Please design the piece that joins a pinion to a small motor's shaft. Distances are from the motor's front face.
- Shaft: 2 mm, with a flat 0.8 mm from its axis, 2 mm long, centred at 2.6 mm. A collar on the shaft ends at 1.4 mm.
- Pinion: its rear face sits at 3.8 mm. Two M1.6 screws, opposite each other on a 2.3 mm radius, come through it and reach 1.6 mm further.
- The piece is fitted before the motor is mounted, and must then pass through a 7 mm bore.
- Two motor screws stand on a 5 mm radius. Their heads are 3 mm across and reach 2 mm from the motor's face; the piece turns between them.

Motor torque peaks at 11.5 mNm, and docking knocks reach about 58 mNm by estimate. The surroundings are dry. Yearly need: 1,000.

The length is set by its neighbours: from the collar to the pinion is 2.4 mm. For the diameter I go to 6.8 mm, which still passes the 7 mm bore and leaves 0.3 mm outside the pinion's two threads.

At that size a square rear edge would turn only 0.1 mm from the motor's screw heads. A chamfer 1 mm long at 30° opens the gap to 0.33 mm. It cuts into the last 0.5 mm of the pinion's threads, but the screws end 0.8 mm short of the rear face.

An M1.6 set screw on the shaft's flat carries the torque. It sits at 90° to the pinion's screws, where there is metal for its thread. Free-cutting steel suits a piece that is mostly small threads. The bore and pinion face are turned in one chucking, so the pinion runs true.

The part in CadQuery (millimetres):

```python
"""Pinion hub. Z = 0 is its face against the pinion, 3.8 mm from the motor's front face; Z points away from the motor."""

from math import radians, tan
import cadquery as cq

M16 = 1.6
LEAD_IN = 0.2
FEED_SHAFT = 2
PINION_SCREW_R = 2.3
PINION_SCREW_ANGLE = -20  # from the X axis, on which one of the pinion's teeth stands
HUB_D, HUB_WIDTH, HUB_SET_ANGLE = 6.8, 2.4, PINION_SCREW_ANGLE + 90  # it turns between the motor's screws, and has a set screw on the shaft's flat
HUB_CHAMFER, HUB_CHAMFER_ANGLE = 1, 30  # on the hub's rear edge, where it passes the heads of the motor's screws

set_hole = (
    cq.Workplane("YZ", origin=(0, 0, -HUB_WIDTH / 2))
    .circle(M16 / 2)
    .extrude(HUB_D)
    .rotate((0, 0, 0), (0, 0, 1), HUB_SET_ANGLE)
)

hub = (
    cq.Workplane("XZ")
    .polyline([
        (0, 0),
        (HUB_D / 2 - LEAD_IN / 2, 0),
        (HUB_D / 2, -LEAD_IN / 2),
        (HUB_D / 2, -HUB_WIDTH + HUB_CHAMFER),
        (HUB_D / 2 - HUB_CHAMFER * tan(radians(HUB_CHAMFER_ANGLE)), -HUB_WIDTH),
        (0, -HUB_WIDTH),
    ])
    .close()
    .revolve(360, (0, 0), (0, 1))
    .faces("<Z")
    .workplane(origin=(0, 0, -HUB_WIDTH))
    .cskHole(FEED_SHAFT, FEED_SHAFT + LEAD_IN, 90)
    .copyWorkplane(cq.Workplane("XY"))
    .polarArray(PINION_SCREW_R, PINION_SCREW_ANGLE, 360, 2)
    .hole(M16)
    .cut(set_hole)
)

result = hub
```
